Circuit board and chassis of a 150 g school robot car. Millimetres from the wheel-axis midpoint, x forward, y left.

- 2.5 screws: (0,0) (18.2,±11.5) (±15,±20.5) (±15.8,±28.6) (58.3,0). Pegs 2.0: (0,±10) (±11.4,±20.5) (47.9,0).
- Tyres: 37.5 across, 4.4 wide, y ±40.3, axis 10.2 below the underside.
- Sensors, 4 across, look down: x 90, y ±33, lamps ±26.8; swapped, ±4.6 and ±10.8.
- Pins 0.64 square, pitch 2.5 along y: three at (85.3,±18.8), two at (-15.3,11.5). Pins 0.5 square, pitch 2: two at (-13.3,±3.6).
- Pins 0.64 square, pitch 2.54 along x: 3x2 at (24.8,-20.6), four at (26,4.5) and (26,-3).
- Trimmers (73,±28.3) (56,28.3): pins 0.85 at (-2.5,±2.5) (2.5,0).
- Buttons (40,28.3) (28,28.3): pins 0.86 at (±3.25,±2.25).
- Switch (-19.5,0): pins 0.72 at y 0,±2; legs 1.14 at ±4.1.
- USB-C (27.8,-38.9), mouth 3.7 outboard: legs 0.8x0.3 at (±4.32,-1.05) (±4.32,3.13).
- Capacitor (55.7,14.7), crystal (42.7,-29.8): wires 0.5, 2.5 apart along x; 0.44, 4.88 apart along y.
- Pupils wire on card bodywork.
- 10,000 yearly.

The board must be circuit and frame at once, so it is FR4, 1.6 mm thick, drilled and routed to shape.

It runs from x -23, just behind the switch, to x 99, ahead of the sensors. Its 85 mm width brings the edge level with the USB mouth, so that a plug goes fully home. Behind x 18.3 it narrows to 67 mm. That leaves 2.6 mm ahead of each tyre where it passes the board, and 4.6 mm beside it.

A triangular window on each side lets sensor and lamp see the floor. Two slots, 11.2 × 5 mm, do the same for the swapped positions.

Screws get 2.8 mm holes and pegs 2.2 mm, so the pegs at (±11.4,±20.5) locate their parts and the screws there only clamp. The pair at (0,±10) centres its part, but stands so close together that the screws at (±15.8,±28.6) stop it turning first, at 0.3°. The single peg at (47.9,0) shares the locating with the screw at (58.3,0). Lead holes are 0.04 to 0.4 mm larger than their pins, square pins being taken across the corners. The 0.5 mm pins are the tightest, 0.71 mm in 0.75 mm, so the hole sizes are those after plating. Eighteen 2 mm holes, 8 mm apart along the sides and nose, take the pupil's wire. The nose corners are rounded to 8 mm.

The model, in FreeCAD:

```python
"""Main board. z = 0 is its underside, 10.2 above the wheel axis; x and y are as in the brief."""

import FreeCAD as App
import Part
from FreeCAD import Vector

RIGHT, LEFT = -1, 1
SIDES = (RIGHT, LEFT)
BOARD_T = 1.6
NOSE_X, TAIL_X, NOTCH_X = 99, -23, 18.3
BOARD_W, TAIL_W = 85, 67
NOSE_R, CORNER_R = 8, 1
RIM_HOLE_D, RIM_HOLE_PITCH, RIM_HOLE_EDGE = 2, 8, 2.75  # holes for the pupil's own bodywork
SIDE_HOLE_X, SIDE_HOLES = 48.5, 6
NOSE_HOLE_Y, NOSE_HOLES = 16.5, 3
NOSE_SLOT_X, NOSE_SLOT_Y, NOSE_SLOT_L, NOSE_SLOT_W = 90, 7.6, 11.2, 5  # with the sensor boards swapped, they look through these, 9.2 apart
WINDOW = [(70.5, 37), (93, 37), (93, 23.2)]  # the sensor looks through it
WINDOW_R = 1.2
SCREW_CLEAR = 2.8
PEG_HOLE = 2.2
MOTOR_Y = 33  # front of the can from the middle
EAR_X = 15
EAR_Y = 12.5
CLAMP_PEG_X = 11.4  # a peg under each ear
CARRIER_SCREW = (15.8, 28.6)
CARRIER_PEG_Y = 10
SKID_X = 58.3
SKID_PEG_X = -10.4
POST_X = 18.2
CELL_PITCH = 11.5
XH_PITCH, XH_HOLE = 2.5, 1
PH_PITCH, PH_HOLE = 2, 0.75
MOTOR_SOCKET = (-13.3, 3.6)  # behind the motors, open from above
BATTERY_SOCKET = (-15.3, 11.5)  # beside them
SENSOR_X = 85.3
SENSOR_Y = 18.8
CONTROL_Y = 28.3
TRIMMERS = [(73, -CONTROL_Y), (73, CONTROL_Y), (56, CONTROL_Y)]  # right sensor, left sensor, speed
TRIMMER_PINS = [(-2.5, -2.5), (2.5, 0), (-2.5, 2.5)]
BUTTONS = [(40, CONTROL_Y), (28, CONTROL_Y)]  # start, reset
BUTTON_HOLE = 1.1
BUTTON_PINS = [(x, y) for x in (-3.25, 3.25) for y in (-2.25, 2.25)]
SWITCH_X = -19.5  # power switch, behind the motors
SWITCH_PINS, SWITCH_LEGS, SWITCH_PIN_HOLE, SWITCH_LEG_HOLE = (-2, 0, 2), (-4.1, 4.1), 0.9, 1.5
USB_AT = (27.8, -38.9)  # its mouth is flush with the board's edge, so that a plug goes fully home
USB_LEGS = [(x, y) for x in (-4.32, 4.32) for y in (-1.05, 3.13)]
HEADER_PITCH, HEADER_HOLE, WIRE_HOLE = 2.54, 1, 0.8
ISP_AT, SERIAL_AT, I2C_AT = (24.8, -20.6), (26, 4.5), (26, -3)  # headers left for the pupil to fit
CAPACITOR_AT = (55.7, 14.7)
CAPACITOR_PITCH = 2.5
CRYSTAL_AT = (42.7, -29.8)
CRYSTAL_PITCH = 4.88
POSTS = [*((POST_X, side * CELL_PITCH) for side in SIDES), (0, 0)]
EARS = [(way * EAR_X, side * (MOTOR_Y - EAR_Y)) for side in SIDES for way in (-1, 1)]
CARRIER_SCREWS = [(way * CARRIER_SCREW[0], side * CARRIER_SCREW[1]) for side in SIDES for way in (-1, 1)]
SCREW_HOLES = [*POSTS, *EARS, *CARRIER_SCREWS, (SKID_X, 0)]
CARRIER_PEGS = [(0, side * CARRIER_PEG_Y) for side in SIDES]
PEG_HOLES = [*CARRIER_PEGS, *((way * CLAMP_PEG_X, side * (MOTOR_Y - EAR_Y)) for side in SIDES for way in (-1, 1)), (SKID_X + SKID_PEG_X, 0)]
RIM_HOLES = [(SIDE_HOLE_X + k * RIM_HOLE_PITCH, side * (BOARD_W / 2 - RIM_HOLE_EDGE)) for side in SIDES for k in range(SIDE_HOLES)]
RIM_HOLES += [(NOSE_X - RIM_HOLE_EDGE, side * (NOSE_HOLE_Y + k * RIM_HOLE_PITCH)) for side in SIDES for k in range(NOSE_HOLES)]


def pin_row(ways, pitch):
    return [(k - (ways - 1) / 2) * pitch for k in range(ways)]


ISP_HOLES = [(ISP_AT[0] + u, ISP_AT[1] + v) for u in pin_row(3, HEADER_PITCH) for v in pin_row(2, HEADER_PITCH)]
SERIAL_HOLES, I2C_HOLES = ([(x + u, y) for u in pin_row(4, HEADER_PITCH)] for x, y in (SERIAL_AT, I2C_AT))


def plate(points):
    """A polygon, as thick as the board."""
    corners = [Vector(x, y, 0) for x, y in points]
    return Part.Face(Part.makePolygon([*corners, corners[0]])).extrude(Vector(0, 0, BOARD_T))


def upright_edges(shape):
    return [e for e in shape.Edges if e.BoundBox.ZLength > BOARD_T / 2]


def slot(x, y, length, width):
    """A round-ended slot along y, as deep as the board."""
    r = width / 2
    low, high = y - length / 2 + r, y + length / 2 - r
    a, b = Vector(x + r, low, 0), Vector(x + r, high, 0)
    c, d = Vector(x - r, high, 0), Vector(x - r, low, 0)
    wire = Part.Wire([
        Part.LineSegment(a, b).toShape(),
        Part.Arc(b, Vector(x, high + r, 0), c).toShape(),
        Part.LineSegment(c, d).toShape(),
        Part.Arc(d, Vector(x, low - r, 0), a).toShape(),
    ])
    return Part.Face(wire).extrude(Vector(0, 0, BOARD_T))


def main_board_outline():
    """The routed shape, without drilled holes."""
    half = [(NOSE_X, BOARD_W / 2), (NOTCH_X, BOARD_W / 2), (NOTCH_X, TAIL_W / 2), (TAIL_X, TAIL_W / 2)]
    outline = plate([*half, *[(x, -y) for x, y in reversed(half)]])
    outline = outline.makeFillet(CORNER_R, [e for e in upright_edges(outline) if e.CenterOfMass.x < NOSE_X - 1])
    outline = outline.makeFillet(NOSE_R, [e for e in upright_edges(outline) if e.CenterOfMass.x > NOSE_X - 0.1])
    window = plate([*reversed(WINDOW)])
    window = window.makeFillet(WINDOW_R, upright_edges(window))
    windows = [window, window.mirror(Vector(0, 0, 0), Vector(0, 1, 0))]
    slots = [slot(NOSE_SLOT_X, side * NOSE_SLOT_Y, NOSE_SLOT_L, NOSE_SLOT_W) for side in SIDES]
    return outline.cut([*windows, *slots])


holes = [
    (SCREW_CLEAR, SCREW_HOLES), (PEG_HOLE, PEG_HOLES), (RIM_HOLE_D, RIM_HOLES),
    (XH_HOLE, [(SENSOR_X, side * SENSOR_Y + y) for side in SIDES for y in pin_row(3, XH_PITCH)]),
    (XH_HOLE, [(BATTERY_SOCKET[0], BATTERY_SOCKET[1] + y) for y in pin_row(2, XH_PITCH)]),
    (PH_HOLE, [(MOTOR_SOCKET[0], side * MOTOR_SOCKET[1] + y) for side in SIDES for y in pin_row(2, PH_PITCH)]),
    (HEADER_HOLE, [(x + u, y + v) for x, y in TRIMMERS for u, v in TRIMMER_PINS]),
    (BUTTON_HOLE, [(x + u, y + v) for x, y in BUTTONS for u, v in BUTTON_PINS]),
    (SWITCH_PIN_HOLE, [(SWITCH_X, y) for y in SWITCH_PINS]), (SWITCH_LEG_HOLE, [(SWITCH_X, y) for y in SWITCH_LEGS]),
    (WIRE_HOLE, [(CAPACITOR_AT[0] + x, CAPACITOR_AT[1]) for x in pin_row(2, CAPACITOR_PITCH)]),
    (WIRE_HOLE, [(CRYSTAL_AT[0], CRYSTAL_AT[1] + y) for y in pin_row(2, CRYSTAL_PITCH)]),
    (HEADER_HOLE, [*ISP_HOLES, *SERIAL_HOLES, *I2C_HOLES]),
]
drills = [Part.makeCylinder(d / 2, BOARD_T, Vector(x, y, 0)) for d, places in holes for x, y in places]
usb_slots = [slot(USB_AT[0] + u, USB_AT[1] + v, 1.2, 0.6) for u, v in USB_LEGS]

result = main_board_outline().cut([*drills, *usb_slots])
Part.show(result)
```
